Smooth floors and rug edges are what this tyre runs on, under a three-wheeled toy of 112 g that pushes with at most 0.45 N. The axle lies 15.2 mm above the floor. The wheel's hub is 14 mm wide, with a seat 17.6 mm across and 2.8 mm wide at each edge, and a ridge 19.4 mm across and 8.4 mm wide between the seats. The tyre has to stay on without glue, and must not stand out beyond the hub's sides, since the front wheel runs in a fork. Within the tyre's width, nothing else on the vehicle but hub and axle comes nearer to the axis than 16.2 mm. At 90,000 a year, it should go on in one push.

At this weight a solid tyre would hardly give, and would only add mass. I make it a hollow ring, open toward the hub, 30.4 mm across and 13.6 mm wide, so that it stays 0.2 mm inside each face of the hub.

Two beads 2.5 mm wide have a bore of 17.1 mm. On their 17.6 mm seats they are stretched by 3 %, and the hub's ridge stands between them. To pass the ridge they stretch by 19.4 / 17.1, or 13 %, which is easy for TPE.

The tread is crowned, from 30.4 mm in the middle to 29.6 mm at the shoulders. Each of its two rows has 20 blocks, half a pitch apart, so that one row bridges the other's grooves. These are 1.1 mm deep and leave 1.8 mm of rubber in the middle.

TPE is injection moulded like the other plastics. To strip the hollow ring off its mandrel takes more stretch than to fit it: a bead has to pass the 24.6 mm bulge that forms the hollow, and stretches by 24.6 / 17.1, or 44 %. Soft TPE takes that too, as it breaks only at several times its length, but the mould's outer halves must open first, so that the ring has room to widen.

CAD program (FreeCAD, mm):

```python
"""Tyre. A hollow ring with two rows of blocks, half a pitch apart."""

import math
import FreeCAD as App
import Part
from FreeCAD import Vector

PLAY = 0.2  # from each face of the hub to the tyre
DRAFT = 0.6  # lean()'s default; no wall of the tyre uses it
TYRE_D, HUB_W = 30.4, 14
TYRE_W = HUB_W - 2 * PLAY  # so that the hub, not the rubber, meets the fork
TYRE_SHOULDER_D, TYRE_SHOULDER_R = 29.6, 1.6
TYRE_WALL, TYRE_HOLLOW_D, TYRE_HOLLOW_R = 2.5, 24.6, 1.8
TYRE_STRETCH = 0.5
LUGS, GROOVE_W, GROOVE_DEPTH, GROOVE_FLANK = 20, 2.3, 1.1, 8
RIM_D = 17.6


def lean(height, draft=DRAFT):
    """How far a drafted wall leans in over a height."""
    return height * math.tan(math.radians(draft))


def crowned_ring(drop):
    """The tyre's body, with its tread so much lower."""
    half, bead, shoulder = TYRE_W / 2, (RIM_D - TYRE_STRETCH) / 2, TYRE_SHOULDER_D / 2 - drop
    top = TYRE_D / 2 - drop

    # the crown's arc, and the rounding between it and the side
    rise = top - shoulder
    crown_r = (half**2 + rise**2) / (2 * rise)
    crown_x = top - crown_r
    r = TYRE_SHOULDER_R - drop / 2
    round_x = crown_x + math.sqrt((crown_r - r) ** 2 - (half - r) ** 2)
    angle = math.atan2(half - r, round_x - crown_x)
    middle = (angle + math.pi / 2) / 2
    touch_x, touch_z = crown_x + crown_r * math.cos(angle), crown_r * math.sin(angle)
    mid_x, mid_z = round_x + r * math.cos(middle), half - r + r * math.sin(middle)

    # the hollow, open towards the rim
    hollow_x, hollow_z = TYRE_HOLLOW_D / 2, half - TYRE_WALL
    flat_x, flat_z = hollow_x - TYRE_HOLLOW_R, hollow_z - TYRE_HOLLOW_R
    bend = TYRE_HOLLOW_R * math.sqrt(0.5)

    def line(a, b):
        return Part.LineSegment(Vector(a[0], 0, a[1]), Vector(b[0], 0, b[1])).toShape()

    def arc(a, b, c):
        return Part.Arc(Vector(a[0], 0, a[1]), Vector(b[0], 0, b[1]), Vector(c[0], 0, c[1])).toShape()

    section = Part.Wire([
        line((bead, half), (round_x, half)),
        arc((round_x, half), (mid_x, mid_z), (touch_x, touch_z)),
        arc((touch_x, touch_z), (top, 0), (touch_x, -touch_z)),
        arc((touch_x, -touch_z), (mid_x, -mid_z), (round_x, -half)),
        line((round_x, -half), (bead, -half)),
        line((bead, -half), (bead, -hollow_z)),
        line((bead, -hollow_z), (flat_x, -hollow_z)),
        arc((flat_x, -hollow_z), (flat_x + bend, -flat_z - bend), (hollow_x, -flat_z)),
        line((hollow_x, -flat_z), (hollow_x, flat_z)),
        arc((hollow_x, flat_z), (flat_x + bend, flat_z + bend), (flat_x, hollow_z)),
        line((flat_x, hollow_z), (bead, hollow_z)),
        line((bead, hollow_z), (bead, half)),
    ])
    return Part.Face(section).revolve(Vector(0, 0, 0), Vector(0, 0, 1), 360)


inner, outer = TYRE_D / 2 - TYRE_WALL, TYRE_D / 2 + TYRE_WALL
narrow = GROOVE_W / 2 - lean(TYRE_WALL, GROOVE_FLANK)
wide = GROOVE_W / 2 + lean(TYRE_WALL, GROOVE_FLANK)
trapezoid = Part.Face(Part.makePolygon([
    Vector(inner, -narrow, 0),
    Vector(outer, -wide, 0),
    Vector(outer, wide, 0),
    Vector(inner, narrow, 0),
    Vector(inner, -narrow, 0),
]))

part = crowned_ring(0)
for way, start in ((1, 0), (-1, 180 / LUGS)):
    groove = trapezoid.extrude(Vector(0, 0, way * TYRE_W / 2))
    grooves = [
        groove.rotated(Vector(0, 0, 0), Vector(0, 0, 1), start + i * 360 / LUGS)
        for i in range(LUGS)
    ]
    part = part.cut(grooves)
part = part.fuse(crowned_ring(GROOVE_DEPTH)).removeSplitter()

result = part
Part.show(result)
```
